Each of two microphones in a talking toy's head needs a soft holder that keeps motor noise out and leads outside sound in, 60,000 a year. The microphone is a capsule 6 mm in diameter and 2.7 mm high with its sound port in the middle of the front face, and it is pushed in from below; the holder itself goes up into a round socket of 8.0 mm, 3.5 mm deep, whose roof, the datum, has a 2.4 mm sound hole on the same axis. Nothing else may hold the capsule, and the toy is dropped from 850 mm.

The holder has to grip, seal and damp at once, so it is a small silicone cup held by squeeze alone.

Its outside is 8.4 mm for the 8.0 mm socket, and its bore is 5.7 mm for the 6 mm capsule. Both fits are tight, so the wall seals on each side and keeps the capsule from touching hard plastic.

A lip 0.8 mm thick lies between the capsule and the socket's roof. It seals the front against noise inside the head. Its opening is 3.4 mm, wider than the 2.4 mm sound hole, so a slightly off-centre boot does not cover it.

The total height is 3.5 mm as moulded, which ends level with the back of the capsule. Silicone keeps its volume: the wall's section of 29.9 mm² is squeezed into a gap of 22.0 mm², so over its 2.7 mm about 21 mm³ is pushed out at the open end. Free of the squeeze, this takes its full section again and stands about 0.7 mm out of the socket. That room must stay free below it. The mould parts at the open end.

CAD program (CadQuery, mm):

```python
"""Microphone boot."""

import cadquery as cq

MIC_H = 2.7
MIC_PORT_D = 2.4
BOOT_D, BOOT_BORE, BOOT_LIP = 8.4, 5.7, 0.8

port, mouth = MIC_PORT_D / 2 + 0.5, -BOOT_LIP - MIC_H

result = (
    cq.Workplane("XY")
    .circle(BOOT_D / 2)
    .circle(port)
    .extrude(-BOOT_LIP)
    .union(
        cq.Workplane("XY", origin=(0, 0, mouth))
        .circle(BOOT_D / 2)
        .circle(BOOT_BORE / 2)
        .extrude(MIC_H)
    )
)
```
